On a bed robot, a three-layer arm joins each front caster to a pivot. This is the arm's outer layer, from the caster back toward the pivot. All measures are from the pivot's axis.

- Caster block: its slot is 45.1 mm wide, milled to suit the three layers as measured, and the other two layers fill 30. The slot's floor is 52 below; M6 cross bolts lie 204, 240 and 276 forward, 40 below.
- The middle layer is drilled to suit. On one of the two arms, its outer face carries a 72 mm flange round the pivot.
- The caster pushes up with 600 N, or 1,200 N over bumps, up to 280 forward. Its wheel sweeps a radius of 117 about 240 forward, up to 105 below.
- A damper's pin needs an M5 thread 88 forward, 9 below.
- Overhead, 30 above: a rubber stop at 228 forward, met at 5° of swing, and a bracket from 142 to 162 forward, never touched.
- Ten a year.

The slot leaves 15 mm for this layer, so I laser cut it from 15 mm 6061-T6 plate, then drill and anodise it. Its lower edge stands on the slot's floor, so the caster's push goes in by contact and the three cross bolts only hold.

The top edge is set by what hangs above. At the rubber stop it lies 9 mm over the pivot, and 5° of swing brings it up to the rubber. Nearer the pivot it rises to 21 mm. Carried on under the bracket, that height would swing up to 35 and strike it at 30, so the edge dips there.

The dip is the weakest section, 40 mm high. The layers together see 1,200 × 122 / (45 × 40² / 6) = 12 MPa.

Behind the caster the plate reaches down 123 mm, clear of the wheel's sweep. Nine more 6.6 mm holes screw the layers together, and the back edge stops 16 mm short of the flange.

The model, in CadQuery:

```python
"""Outer front cheek, seen from the robot's left: forward is -x, y is the height above the floor, and the pivot's axis is at (-240, 255)."""

import cadquery as cq

CLEAR = {3: 3.4, 4: 4.5, 5: 5.5, 6: 6.6, 8: 9}
PLATE_T = 15
PIVOT_X = -240
ROCKER_TOP = 264
ROCKER_WAIST = 203
CASTER_X = 480
BLOCK_BOLTS = [(-CASTER_X + x, 215) for x in (-36, 0, 36)]  # x and y, as in the next line
FRONT_SCREWS = [(-455, 252), (-455, 235), (-404, 216), (-356, 265), (-356, 245), (-356, 216), (-305, 216), (-336, 146), (-306, 146)]
ROCKER_EYE = (88, 246)  # the damper's pin: how far from the pivot, how high above the floor


def plate(corners, thickness, *holes):
    """A flat piece on z = 0, through (x, y, rounding radius) corners; each set of holes is a diameter and its places."""
    flat = cq.Workplane("XY").polyline([(x, y) for x, y, _ in corners]).close().extrude(thickness)
    for x, y, r in corners:
        flat = flat.edges("|Z").edges(cq.selectors.NearestToPointSelector((x, y, thickness / 2))).fillet(r)
    for d, spots in holes:
        flat = flat.cut(cq.Workplane("XY").pushPoints(spots).circle(d / 2).extrude(thickness))
    return flat


NOSE = [(-376, 276, 5), (-394, 238, 10), (-428, ROCKER_TOP, 10), (-505, ROCKER_TOP, 5), (-505, 225, 4), (-528, 225, 2), (-528, ROCKER_WAIST, 2), (-366, ROCKER_WAIST, 30)]
FRONT_CHEEK = NOSE + [(-350, 132, 6), (-292, 132, 3), (-292, 276, 3)]

result = plate(FRONT_CHEEK, PLATE_T, (CLEAR[6], FRONT_SCREWS + BLOCK_BOLTS), (5, [(PIVOT_X - ROCKER_EYE[0], ROCKER_EYE[1])]))
```
